A black control box for car charging gets a blue trim around its face, with a band down the front. Datum (mm): x from mid-length, y from the front, z from the underside.
- Lid: flat deck at z 45, with outer corners (±86,3), (±96,13), (±121,90), (±107,104), (±55,112). From it rises a frame to z 50, with corners (±40,12), (±79,14), (±100,69), (±82,105), (±50,109.5).
- The deck has 2.9 mm holes, 4.5 deep, at (±97.5,45) and (±100,90).
- Front recess for the band: 98 wide, its face at y 3, sloping back to y 6 between z 41 and 45. Near the bottom the base is cut back to y 4.6, below a ledge at z 5.8.
- The trim goes onto the lid first and must catch the base as the lid is closed.
- People stand on the box; the trim should not be what they load.
- Outdoors, -30 to 40 °C. The lid and base are polycarbonate.
- 30,000 a year, one per box.

This part is mostly appearance, so it should stay out of the load path and go on without screws. Its top ends at z 49, 1 mm below the lid's frame, and a flat sole meets the frame first.

I mould it in blue PC V0. It expands like the lid and can be glued to it. Four pegs, 2.6 mm across at the root, set its place in the 2.9 mm holes while the glue hardens. It surrounds the frame on three sides with 0.2 mm of play and is open at the rear.

The band runs down the front and ends in a barb that hooks about 1.2 mm under the base's ledge. On closing, the barb is pushed out by 1.3 mm. With 36 mm of free band, 2.0 mm thick at its root, the strain is 1.5 x 2.0 x 1.3 / 36² = 0.3%, which polycarbonate bears easily. The barb is an undercut, so the mould needs one slide.

The model, in CadQuery:

```python
"""Bezel."""

import math

import cadquery as cq

SLOPE = 0.01  # draft of moulded faces
DECK = 45
TOP = 50
BAND_W = 98


def mirrored(half):
    return [*half, *((-x, y, r) for x, y, r in reversed(half))]


BEZEL = mirrored([(84, 3.5, 7), (104, 45, 100), (118, 88, 10), (106, 102, 8), (70, 103, 0)])
FRAME = mirrored([(40, 12, 200), (79, 14, 4), (100, 69, 5), (82, 105, 4), (50, 109.5, 200)])
BEZEL_PEGS = [(s * x, y) for s in (1, -1) for x, y in ((97.5, 45), (100, 90))]


def turned(*profile):
    """A profile of (radius, z) revolved about z."""
    return cq.Workplane("XZ").polyline(profile).close().revolve(360, (0, 0, 0), (0, 1, 0))


def outline(corners, z, inset=0):
    """The wire at z through counter-clockwise convex corners (x, y, radius), with its edges moved in by inset."""
    points, radii = [], []
    for before, (x, y, r), after in zip(corners[-1:] + corners, corners, corners[1:] + corners):
        a = cq.Vector(x - before[0], y - before[1]).normalized()
        b = cq.Vector(after[0] - x, after[1] - y).normalized()
        points.append(cq.Vector(x, y, z) + cq.Vector(0, 0, 1).cross(a + b) * (inset / (1 + a.dot(b))))
        radii.append(r and r - inset)
    face = cq.Face.makeFromWires(cq.Wire.makePolygon(points, close=True))
    for point, r in zip(points, radii):
        if r:
            corner = min(face.Vertices(), key=lambda v: (v.Center() - point).Length)
            face = face.fillet2D(r, [corner])
    return face.outerWire()


def tiers(corners, *levels):
    """A drafted or bevelled block through levels of (z, inset)."""
    return cq.Solid.makeLoft([outline(corners, z, inset) for z, inset in levels], True)


# the band, which clips under the base
band = (
    cq.Workplane("YZ")
    .polyline([
        (2.2, 2.5), (2.9, 2.5), (4.3, 4.8), (4.3, 5.45), (2.9, 5.45), (2.9, DECK - 3.8), (5.7, DECK), (10, DECK),
        (10, DECK + 3), (4, DECK + 1.5), (1.6, DECK - 1), (0.9, DECK - 4), (0.5, 5),
    ])
    .close()
    .extrude(BAND_W / 2, both=True)
)
band_ends = (
    cq.Workplane("XY")
    .center(0, 5)
    .rect(BAND_W - 0.4, 14)
    .extrude(TOP, taper=math.degrees(math.atan(SLOPE)))
)

peg = turned((0, DECK), (1.3, DECK), (1.25, DECK - 3), (1, DECK - 4), (0, DECK - 4)).val()
pegs = cq.Workplane("XY").pushPoints(BEZEL_PEGS).eachpoint(lambda loc: peg.moved(loc))

result = (
    band.intersect(band_ends)
    .union(tiers(BEZEL, (DECK, 0), (DECK + 1.5, 0.1), (DECK + 4, 5)))
    .cut(tiers(FRAME, (DECK, -0.2), (TOP, -0.3)))
    .union(pegs)
)
```
